Design the cover that goes over an opening in the side of a robot's junction box; there are two on each robot, so 800 a year. One of them shelters a circuit board of 122 x 108 mm that stands 40 mm off the wall. Four M5 threaded posts stand on the wall at the corners of a 121.6 mm square, and their ends are 75 mm from it. A foam frame lies on the wall round the opening, 154 mm square outside and 140 inside. It is 3 mm thick and should be pressed to 2. Welding spatter and grinding dust fly about, and people will lean on it.

A tray folded from one cross-shaped blank of 1.5 mm DC01 needs no tooling beyond the laser and the brake. The four corners are welded shut so that dust cannot get in there.

It is 150 mm square outside, so the 1.5 mm rim lands between the foam's 140 and 154 mm edges. The depth follows from the posts. At 74.5 mm deep, the inside of the top rests on the post ends just when the rim stands 2 mm off the wall. The posts therefore set the squeeze on the foam, however hard the screws are tightened, and they also take the weight of someone leaning on the top. Four 5.5 mm holes in the top take the M5 screws, so the hood comes off from outside with one key.

The part in CadQuery (millimetres):

```python
"""Hood. A folded tray; its rim is on z = 0. Its walls meet edge to edge, and the corners are TIG welded shut; the beads are left off"""

import cadquery as cq

HOOD_SIZE = 150
HOOD_POST = 75
HOOD_SHEET = 1.5
HOOD_GAP = 2
HOOD_DEEP, HOOD_WALL = HOOD_POST + HOOD_SHEET - HOOD_GAP, HOOD_SIZE / 2 - HOOD_SHEET - 0.1

edge, flat = (HOOD_SIZE - HOOD_SHEET) / 2, HOOD_SIZE / 2 - 2 * HOOD_SHEET
upright = (True, True, False)

inside = (
    cq.Workplane("XY")
    .box(HOOD_SIZE - 2 * HOOD_SHEET, 2 * flat, HOOD_DEEP - HOOD_SHEET, centered=upright)
    .edges("|Y and >Z")
    .fillet(HOOD_SHEET)
)
walls = (
    cq.Workplane("XY")
    .pushPoints([(-edge, 0), (edge, 0)])
    .rect(HOOD_SHEET, 2 * HOOD_WALL)
    .extrude(HOOD_DEEP - 2 * HOOD_SHEET)
)
# The top with two of the four walls, bent from one strip
strip = (
    cq.Workplane("XY")
    .box(HOOD_SIZE, 2 * flat, HOOD_DEEP, centered=upright)
    .edges("|Y and >Z")
    .fillet(2 * HOOD_SHEET)
    .cut(inside)
    .union(walls)
)

result = (
    strip.union(strip.rotate((0, 0, 0), (0, 0, 1), 90))
    .faces(">Z")
    .workplane(origin=(0, 0, HOOD_DEEP))
    .polarArray(172 / 2, 45, 360, 4)
    .hole(5.5, HOOD_SHEET)
)
```
